At each end of a driven axle, something must hold the wheel bearing in its tube and carry the seal that keeps water out. The datum is the tube's end face, on the shaft's axis.

- The tube is aluminium, 52 mm outside. Four M3 threads, 9 mm deep, lie on a 46 mm circle.
- A 17 × 40 × 12 bearing ends level with the tube's face. Its outer ring is 24.9 mm inside.
- The wheel hub's neck, 24 mm across, turns in the opening. A 50 mm shoulder on the hub begins 15 mm from the datum.
- The seal is a standard 24 × 35 × 7 lip seal, and must be replaceable.
- Spray, road salt and a hose. The shaft turns at 130 rpm.
- 200 a year.

Everything here is round and concentric, so the cap is turned from 6061 bar in one piece and anodised against salt. It is the same metal as the tube, which avoids a corrosion couple between them.

The cap is 9 mm thick: 7 for the seal's 35 mm seat, and a 2 mm floor behind it. The floor's hole is 32 mm. It overlaps the bearing's outer ring by 4 mm all round and stays clear of the turning inner ring.

With 3 mm screw heads the stack ends 12 mm from the tube, so 3 mm remain to the hub's shoulder.

The outside is 54 mm. M3 heads on the 46 mm circle then sit wholly on the cap, with 0.75 mm to spare inside its chamfer. Four 3.4 mm holes take the screws, and a chamfer leads the seal in.

Bare metal faces wouldn't seal the joint between cap and tube. A hose would drive water between them, or down the screw holes, and so round the lip seal to the bearing. So the tube's end face, 6 mm wide round the bearing, gets a thin coat of flange sealant, and so do the undersides of the four screw heads.

The bearing fills the tube up to its face, which leaves no room for a spigot to centre the cap. The 3.4 mm holes alone would let it sit 0.2 mm off the shaft's axis, about all that a lip seal on a 24 mm neck allows, and any error in the threads' places would come on top. So the cap is centred by a plug on the shaft, 17 mm inside and 35 mm outside, that fills the seal's seat while the screws are tightened; the seal goes in afterwards. With up to 0.06 mm of play across each of the plug's two fits, the seat lies within 0.03 + 0.03 = 0.06 mm of the axis.

The part in build123d (millimetres):

```python
"""Seal cap."""

import math
from build123d import *

X, Y, Z = Vector(1, 0, 0), Vector(0, 1, 0), Vector(0, 0, 1)
ADD = Mode.ADD
CUT = Mode.SUBTRACT
CLEAR = {2: 2.4, 3: 3.4, 4: 4.5, 5: 5.5, 6: 6.6, 8: 9}  # clearance holes
tube_od = 52
cap_circle = 46
cap_t = 9


def facing(at, way, x=None):
    """The plane through a point whose normal is way."""
    way = Vector(way)
    return Plane(at, x_dir=x or (Y if abs(way.normalized().X) > 0.9 else X - way.normalized() * way.normalized().X), z_dir=way)


def outline(points, grow=0):
    """A face through points (u, v) or (u, v, corner radius), grown all round."""
    corners = [Vector(p[0], p[1]) for p in points]
    turn = math.copysign(1, sum(a.cross(b).Z for a, b in zip(corners, corners[1:] + corners[:1])))
    runs = []
    for a, b, c, p in zip(corners[-1:] + corners, corners, corners[1:] + corners[:1], points):
        u, v = (b - a).normalized(), (c - b).normalized()
        b = b + (u + v).cross(Z) * (turn * grow / (1 + u.dot(v)))
        if len(p) > 2 and p[2]:
            r = p[2] + grow * turn * math.copysign(1, u.cross(v).Z)
            half = math.acos(u.dot(v)) / 2
            runs.append((b - u * r * math.tan(half), b + (v - u).normalized() * r * (1 / math.cos(half) - 1), b + v * r * math.tan(half)))
        else:
            runs.append((b,))
    edges = []
    for run, following in zip(runs, runs[1:] + runs[:1]):
        if len(run) == 3:
            edges.append(Edge.make_three_point_arc(*run))
        if (following[0] - run[-1]).length > 1e-6:
            edges.append(Edge.make_line(run[-1], following[0]))
    return Face(Wire(edges))


def rods(points, way, d, length, mode=ADD):
    """Cylinders that start at the points and run along way."""
    with Locations(*[facing(p, way).location for p in points]):
        Cylinder(d / 2, length, align=(Align.CENTER, Align.CENTER, Align.MIN), mode=mode)


def holes(points, way, d, depth):
    rods(points, way, d, depth, CUT)


def turned(profile, mode=ADD, at=Plane.XY, grow=0):
    """A profile (radius, z) revolved about the plane's normal."""
    revolve(at.location * (Plane.XZ * outline(profile, grow)), Axis(at.origin, at.z_dir), mode=mode)


def circle_of(d, count, z=0, start=0):
    return [(d / 2 * math.cos(a), d / 2 * math.sin(a), z) for a in (math.radians(start + 360 * k / count) for k in range(count))]


with BuildPart() as p:
    turned([(16, 0), (tube_od / 2 + 1, 0), (tube_od / 2 + 1, cap_t - 0.5), (tube_od / 2 + 0.5, cap_t), (18, cap_t), (17.5, cap_t - 0.5), (17.5, cap_t - 7), (16, cap_t - 7)])
    holes(circle_of(cap_circle, 4, 0, 45), Z, CLEAR[3], cap_t)  # fitted with flange sealant; a plug in the seal's seat centres the cap while the screws are tightened

result = p.part
```
